Under the roof of a serving robot's arch, ribs have to be hidden by a smooth ceiling that is easy to wipe. It also ties the ribs together.

Datum: x across from the middle, y from mid-length, z 0 at the height where the columns begin to turn into the roof.
- Ribs: flat undersides at z 44.7, x 61 to 102 on each side, y ±166.
- Corner plates: 3 thick, at x ±58. Their edges follow a radius of 44.8 about y ±190, z 0. Each has a tenon, 12 long, at y ±178, reaching down to z 43.5.
- The arch's side walls are 311.6 apart.
- The columns' panels end at z −4.6, with faces at y ±233.5.
- The top tray's rim is at z −131, runs out to y ±232.5 and needs 140 clear.
- It goes in from below, as the tower's last welded piece and before the columns' panels; no fastener may show.
- 1,000 a year.

With the ribs closed in above, the ceiling can only be joined from its visible side, so every joint must grind flush. That points to welded steel: 1.21 mm DC01, laser-cut, rolled at both ends and painted with the tower.

One sheet covers the roof and both turns, without a seam to collect dirt. The ends are rolled at an inside radius of 43.5 mm, follow the corner plates and run 4 mm straight down. They stop 0.6 mm above the columns' panels, with their faces in line.

Four slots, 13 × 4 mm, go over the tenons with 0.5 mm of play all round and locate the sheet. Ten 6 mm holes, 70 mm apart, lie under the ribs' flanges for plug welds.

At 310.4 mm wide it clears the side walls by 0.6 mm each. Above the top tray's rim it leaves 174 mm under the flat, but only 140.3 mm at the tray's ends, where the sheet turns down. That holds only for a tray exactly in the middle: half a millimetre off, one end has 137.6 mm, which misses the 140. The top tray and its brackets must therefore sit 10 mm lower; even a rim that touches a column's panel then has 141 mm.

The model, in CadQuery:

```python
"""Roof liner. Welded from below: to the corner ribs' tenons in its slots, and through plug holes to the roof ribs' flanges."""

import cadquery as cq

SKIN = 1.21
PLATE = 3.04
TENON_L = 12
TOWER_X = 157
ARCH_Y = 190
LINER_R = 43.5
LINER_Y = ARCH_Y + LINER_R
LINER_PLAY, LINER_LAP = 0.6, 4
LINER_W = 2 * (TOWER_X - SKIN - LINER_PLAY)
WEB_X = 58
RIB_REACH = 24
PLUG_D, PLUG_X, PLUG_PITCH, PLUG_COUNT, TENON_PLAY = 6, WEB_X + 24, 70, 5, 0.5  # the roof liner's welds, which are ground flush

liner = (
    cq.Workplane("YZ")
    .moveTo(-LINER_Y, -LINER_LAP)
    .lineTo(-LINER_Y, 0)
    .tangentArcPoint((-ARCH_Y, LINER_R), relative=False)
    .lineTo(ARCH_Y, LINER_R)
    .tangentArcPoint((LINER_Y, 0), relative=False)
    .lineTo(LINER_Y, -LINER_LAP)
    .lineTo(LINER_Y + SKIN, -LINER_LAP)
    .lineTo(LINER_Y + SKIN, 0)
    .tangentArcPoint((ARCH_Y, LINER_R + SKIN), relative=False)
    .lineTo(-ARCH_Y, LINER_R + SKIN)
    .tangentArcPoint((-LINER_Y - SKIN, 0), relative=False)
    .lineTo(-LINER_Y - SKIN, -LINER_LAP)
    .close()
    .extrude(LINER_W / 2, both=True)
)

roof = cq.Workplane("XY").workplane(offset=LINER_R)
tenon_slots = (
    roof.rarray(2 * WEB_X, 2 * ARCH_Y - RIB_REACH, 2, 2)
    .rect(PLATE + 2 * TENON_PLAY, TENON_L + 2 * TENON_PLAY)
    .extrude(SKIN)
)
plug_holes = (
    roof.rarray(2 * PLUG_X, PLUG_PITCH, 2, PLUG_COUNT)
    .circle(PLUG_D / 2)
    .extrude(SKIN)
)

result = liner.cut(tenon_slots).cut(plug_holes)
```
